A child's flying toy hangs from two rotors. This is the upper one, turning anticlockwise seen from above. Datum: the hub's centre on the shaft's axis, x along the rocking axis, z up.

- Snaps by hand on the shaft's head: a block 3.2 mm along x and 3.6 along y, reaching from z -6.9 to 2.0, with a 1.5 mm hole along x at z 0 that opens upward through a 0.9 mm mouth.
- Rocks freely about x, and stops against the block at 15° each way.
- Lifts 0.144 N at about 4,300 rpm on no more than 1.95 mN m; 5,200 rpm at most.
- Keeps its plane when the body swings.
- Fits within 52 mm of the axis. A second rotor sweeps close beneath it.
- No bare blade tips; survives crashes from 1 m.
- Light, and one piece for a low price; 300,000 a year.

Crashes decide the material: PP bends and recovers, and it is light. One shot makes the ring, two blades, two spokes and hub.

The ring is 101 mm across, which nearly fills the room, since a larger disc lifts for less power. It is 1 mm thick, 3.2 mm high where the blades join and about 1.7 at the spokes. It covers the tips, and its mass at the rim holds the rotor in its plane. Blades and spokes rise about 3 mm outward to lift the ring away from the rotor below.

The blades lie along the rocking axis. They are about 12.5 mm wide and 0.75 thick, and twist from some 26° at 14 mm from the axis to 7° at the tip.

In the hub's opening, a 1.4 mm bar goes into the shaft's hole. Shoulders 3.3 mm apart centre it with 0.1 mm play. Two lobes, bevelled to lie flat on the block, stop the rock at 15°.

The model, in build123d:

```python
"""Left rotor. Turns anticlockwise, seen from above."""

import math
from build123d import *

LEFT, RIGHT = -1, 1
PLAY, CLOSE_PLAY = 0.2, 0.1  # across a moulded fit, and across one that must locate or run true
DIMPLE_DEPTH = 0.2
FORK_T = {LEFT: 3.2, RIGHT: 2.8}  # the right rotor's bar is too short for the long shaft's head, so the rotors can't be swapped
FORK_W = 3.6
ROTOR_D, RING_T, RING_EDGE = 101, 1, 0.3
RISE = {LEFT: 3.2, RIGHT: 0.4}  # blades and spokes cone upward, so that the ring stands above its hub
RING_SIDE = [(0, -2, 1.2), (10, -1.95, 1.15), (26, -1.6, 0.8), (40, -1.3, 0.55), (52, -1.2, 0.5)]  # y, lower and upper edge: deepest at the blades' tips
SPOKE, SPOKE_Z, SPOKE_BOSS = (1.4, 0.85), 0.15, (1.8, 1.6, 1.2)  # the boss at a spoke's root: two diameters, length
BLADE_T = (0.75, 0.75, 0.6)  # round nose, middle, trailing edge; thick enough to fill
BLADE = [(1.3, 4.9, 0.3, -7.3, -3.5, 0.6, 2.9), (7, 5, 0.5, -7.3, -4.3, 0.8, 1.7), (14, 5.3, 1.1, -7.1, -5, 1, 0.5), (21, 5.8, 1.3, -6.7, -4.5, 1.1, 0),
         (28, 6.4, 1.1, -6.1, -3.7, 1.1, 0), (35, 6.8, 0.8, -5.6, -3.2, 1.1, 0), (43, 6.7, 0.5, -5.5, -2.4, 1, 0),
         (ROTOR_D / 2, 6, 0.3, -6, -1.2, 0.7, 0)]  # radius, nose y z, trailing edge y z, camber, and the lip under the nose that blends into the hub
ROOT_R = 2.5  # the trailing edge rounds into the hub
HUB_L, HUB_W, HUB_R, HUB_TOP, HUB_LOW = 13.2, 10.9, (1, 4.8), 1.15, -3.1
HUB_PIP, HUB_PIP_D, HUB_RING_D = (5.2, 4), 1.4, 2.1
OPENING, OPENING_R = (7.2, 6.3), 1.5
BAR_D, BAR_END_D, LOBE, LOBE_TIP = 1.4, 2, (1.5, 2, 0.4), 2.25
ROCK = 15  # each way, to the lobes; at more the discs would overlap


def coned(hand, radius):
    """How far a blade has risen at that radius."""
    return RISE[hand] * max(radius - HUB_L / 2, 0) / (ROTOR_D / 2 - HUB_L / 2)


def blade_line(hand, row, way=0):
    """Nose, middle and trailing edge of a blade's section in y and z: its upper side (1), its lower side (-1) or its mean line."""
    radius, y0, z0, y1, z1, camber, lip = row
    points = [(y0, z0 - lip * (1 - way) / 2), ((y0 + y1) / 2, (z0 + z1) / 2 + camber), (y1, z1)]
    slopes = [(z0 - z1 + bend * camber) / (y0 - y1) for bend in (-4, 0, 4)]
    return [(y, z + way * thick / 2 * math.hypot(1, rise) + coned(hand, radius)) for (y, z), thick, rise in zip(points, BLADE_T, slopes)]


def blade(hand):
    """The blade on +x of a rotor that turns anticlockwise."""
    with BuildPart() as part:
        for row in BLADE:
            upper, mean, lower = [blade_line(hand, row, way) for way in (1, 0, -1)]
            with BuildSketch(Plane.YZ.offset(row[0])):
                with BuildLine():
                    ThreePointArc(*upper)
                    Line(upper[2], lower[2])
                    ThreePointArc(*lower[::-1])
                    ThreePointArc(lower[0], (mean[0][0] + BLADE_T[0] / 2, mean[0][1]), upper[0])
                make_face()
        loft()
        Cylinder((ROTOR_D - RING_T) / 2, HUB_L, mode=Mode.INTERSECT)
        # the root's rounded corner
        root, side, trail = HUB_L / 2 - HUB_R[1], -HUB_W / 2, BLADE[0][3] - PLAY
        with BuildSketch():
            with BuildLine():
                Polyline((root + ROOT_R, trail), (root + ROOT_R, -HUB_W), (0, -HUB_W), (0, side), (root, side))
                RadiusArc((root, side), (root + ROOT_R, trail), -ROOT_R)
            make_face()
        extrude(amount=HUB_L, both=True, mode=Mode.SUBTRACT)
    return part.part


def hub_plate(hand):
    """The hub reaches down into each blade's root."""
    with BuildPart() as under:
        for row in BLADE[:2]:
            nose, middle, trail = blade_line(hand, row)
            with BuildSketch(Plane.YZ.offset(row[0])):
                with BuildLine():
                    ThreePointArc(nose, middle, trail)
                    Polyline(trail, (trail[0], -HUB_W), (HUB_W, -HUB_W), (HUB_W, nose[1]), nose)
                make_face()
        loft()
    with BuildPart() as part:
        with BuildSketch(Plane.XY.offset(HUB_TOP)) as plan:
            Rectangle(HUB_L, HUB_W)
            fillet([v for v in plan.vertices() if v.X * v.Y > 0], HUB_R[0])
            fillet([v for v in plan.vertices() if v.X * v.Y < 0], HUB_R[1])
        extrude(amount=-HUB_W / 2)
        with BuildSketch(Plane.XY.offset(HUB_LOW)):
            Rectangle(2 * BLADE[0][0], 2 * HUB_W)
        extrude(amount=-HUB_W, mode=Mode.SUBTRACT)
        with PolarLocations(0, 2):
            add(under.part, mode=Mode.SUBTRACT)
    return part.part


def guard_ring():
    with BuildPart() as ring:
        with BuildSketch():
            Circle(ROTOR_D / 2)
            Circle(ROTOR_D / 2 - RING_T, mode=Mode.SUBTRACT)
        extrude(amount=HUB_W / 2, both=True)
        rows = [(-y, low, high) for y, low, high in RING_SIDE[:0:-1]] + RING_SIDE
        with BuildSketch(Plane.YZ):
            with BuildLine():
                lower, upper = Spline([(y, z) for y, z, _ in rows]), Spline([(y, z) for y, _, z in rows])
                Line(lower @ 0, upper @ 0)
                Line(lower @ 1, upper @ 1)
            make_face()
        extrude(amount=ROTOR_D, both=True, mode=Mode.INTERSECT)
        fillet(ring.edges().filter_by(GeomType.LINE, reverse=True), RING_EDGE)
    return ring.part


def spoke_ends(hand):
    """Radius and height of a spoke, at the hub and in the ring."""
    return (HUB_W / 2 - PLAY, SPOKE_Z), ((ROTOR_D - RING_T) / 2, RISE[hand] - PLAY / 2)


def spoke(hand):
    """The oval spoke on +y, with the boss at its root."""
    start, end = [Vector(0, *p) for p in spoke_ends(hand)]
    across = Plane(start, x_dir=(1, 0, 0), z_dir=end - start)
    with BuildPart() as part:
        with BuildSketch(across):
            Ellipse(SPOKE[0] / 2, SPOKE[1] / 2)
        extrude(amount=(end - start).length)
        with Locations(across):
            Cone(SPOKE_BOSS[0] / 2, SPOKE_BOSS[1] / 2, SPOKE_BOSS[2], align=(Align.CENTER, Align.CENTER, Align.MIN))
    return part.part


def fork_seat(hand):
    """The bar that the shaft's head snaps on, two shoulders that centre the rotor there, and two lobes that stop its rocking."""
    with BuildPart() as part:
        with BuildSketch(Plane.XY.offset(HUB_LOW)):
            with Locations(*[(0, way * (LOBE_TIP + LOBE[1] / 2)) for way in (1, -1)]):
                RectangleRounded(*LOBE)
        extrude(amount=HUB_TOP - HUB_LOW)
        for way in (1, -1):  # each lobe is bevelled below, to lie flat on the head
            Box(OPENING[0], FORK_W, HUB_L, rotation=(way * ROCK, 0, 0), mode=Mode.SUBTRACT)
        with BuildSketch(Plane.YZ.offset((FORK_T[hand] + CLOSE_PLAY) / 2)):
            Circle(BAR_END_D / 2)
        mirror(extrude(amount=(OPENING[0] + 1 - FORK_T[hand]) / 2), about=Plane.YZ)
        Cylinder(BAR_D / 2, OPENING[0], rotation=(0, 90, 0))
    return part.part


hand = LEFT

with BuildPart() as part:
    add(hub_plate(hand))
    with PolarLocations(0, 2):
        add(blade(hand))
        add(spoke(hand))
    with Locations((0, 0, RISE[hand])):
        add(guard_ring())
    with BuildSketch():
        RectangleRounded(*OPENING, OPENING_R)
    extrude(amount=HUB_W, both=True, mode=Mode.SUBTRACT)
    with BuildSketch(Plane.XY.offset(HUB_TOP)):
        with Locations(*[(way * HUB_PIP[0], way * HUB_PIP[1]) for way in (1, -1)]):
            Circle(HUB_RING_D / 2)
            Circle(HUB_PIP_D / 2, mode=Mode.SUBTRACT)
    extrude(amount=-DIMPLE_DEPTH, mode=Mode.SUBTRACT)
    add(fork_seat(hand))

result = part.part
```
